A laser scanner has to look out just above a robot's steel deck, but its body is too tall to stand on it. Design the mount that hangs it through the deck.

Datum: the deck's underside, on the scanner's axis; x across, y fore and aft, z up.

- Scanner: 180 g, base 56 × 56 mm. Its mounting face lies at z −23, with M3 threads at x ±22, y ±22, open downward.
- Its leads leave at both x sides.
- The deck has 4.5 mm holes at x ±36, y ±56. Their screws go in from above, and there is no room for a spanner below.
- A sliding frame moves nearby: stay within 75 mm of the axis in x and 70 mm in y.
- The scanner must sit parallel to the deck.
- 200 a year, for indoor use.

I hang the scanner in a shallow trough: a floor at z −23, two walls, and two flanges against the deck. Four bends in one 2 mm mild steel blank make it, with zinc plating afterwards. At 180 g the load is trivial; what counts is that floor and flanges are parallel.

The walls stand across y, 78 mm apart inside, so the 56 mm base has 11 mm free at each. The x sides stay open for the leads. The trough is 92 mm wide, and the flanges end at y ±66, so it keeps clear of the moving frame.

Four 3.4 mm holes in the floor let the M3 screws in from below. In the flanges, 5.4 mm holes take pressed-in M4 nuts. The deck's screws can then be driven from above, with no spanner underneath.

The part in build123d (millimetres):

```python
"""Lidar bracket."""

from build123d import *

def pairs(*points):
    """Each point and its mirror image across x = 0."""
    return [(side * x, *rest) for x, *rest in points for side in SIDES]


def corners(x, y):
    return pairs((x, -y), (x, y))


SIDES = (1, -1)  # left, right
CLEAR = {3: 3.4, 4: 4.5, 5: 5.5, 6: 6.6, 8: 9}  # clearance holes
CLINCH_HOLE = 5.4
SHEET = 2  # plain brackets, bent at a radius of one thickness
SKIRT_TOP = 275
DECK_T = 4
RING_T = 3
RING_GAP = 1
RING_Z = SKIRT_TOP - RING_T
DECK_TOP = RING_Z - RING_GAP
DECK_Z = DECK_TOP - DECK_T
LIDAR_Z = 244
LIDAR_HOLES = corners(22, 22)
LIDAR_SCREWS = corners(36, 56)


def folded(*points, thickness=SHEET, bend=1):
    """The section of a bent sheet, by the corners of its middle line. bend: the inner radius, in thicknesses."""
    with BuildSketch() as section:
        with BuildLine():
            FilletPolyline(*points, radius=(bend + 0.5) * thickness)
        trace(line_width=thickness)
    return section.sketch


def holes(groups):
    """Circles for (diameter, places) groups."""
    with BuildSketch() as pattern:
        for diameter, places in groups:
            with Locations(*places):
                Circle(diameter / 2)
    return pattern.sketch


top, low, half = -SHEET / 2, LIDAR_Z - DECK_Z - SHEET / 2, 40
section = folded((-66, top), (-half, top), (-half, low), (half, low), (half, top), (66, top))
pattern = holes([(CLEAR[3], LIDAR_HOLES), (CLINCH_HOLE, LIDAR_SCREWS)])
with BuildPart() as bracket:
    extrude(Plane.YZ * section, amount=46, both=True)
    extrude(pattern, amount=30, both=True, mode=Mode.SUBTRACT)

result = bracket.part
```
